We need 150 small pads a year that keep a linear motor's heat out of a precision gantry. Each fills a 5 mm gap between a heat sink, which may run 33 K above the air, and an aluminium saddle whose top is at least 24 mm wide and 41 mm deep; two M5 screws, 24 mm apart along the depth, pass through the gap and press the faces together with about 10 kN. Three pads share the motor's peak thrust of 735 N, which acts across the screws many times a minute, and they must not settle, since the coils below have only 0.65 mm of air on each side.

What is wanted is poor conduction together with stiffness under a clamping load. Rubber or a soft plastic would creep and let the screws go slack. G10 glass-epoxy laminate does not, and conducts about 0.3 W/m K, some 500 times less than aluminium. It is sold as sheet, so each pad is simply drilled and milled out.

The pad is 20 x 38 x 5 mm with two 5.5 mm holes, which leaves 709 mm² of contact. It passes 0.3 x 0.000709 / 0.005 = 0.04 W/K, or about 1.4 W at 33 K. A larger pad would only leak more.

The screws press it with 10,000 / 709 = 14 N/mm², far below what the laminate bears. Its share of the thrust is 735 / 3 = 245 N. Friction holds that with a coefficient of only 0.025, so the holes need no close fit. The corners are rounded to 2 mm.

CAD program (CadQuery, mm):

```python
"""Barrier."""

import cadquery as cq

CLEAR = {3: 3.4, 4: 4.5, 5: 5.5, 6: 6.6, 8: 9, 10: 11, 12: 13.5, 16: 17.5}
BARRIER_T = 5
BARRIER = (20, 38, 2)
SINK_SCREW_Y = (8, 32)

width, height, radius = BARRIER

result = (
    cq.Workplane("XY", origin=(0, sum(SINK_SCREW_Y) / 2, 0))
    .rect(width, height)
    .extrude(BARRIER_T)
    .edges("|Z")
    .fillet(radius)
    .cut(
        cq.Workplane("XY")
        .pushPoints([(0, y) for y in SINK_SCREW_Y])
        .circle(CLEAR[5] / 2)
        .extrude(BARRIER_T)
    )
)
```
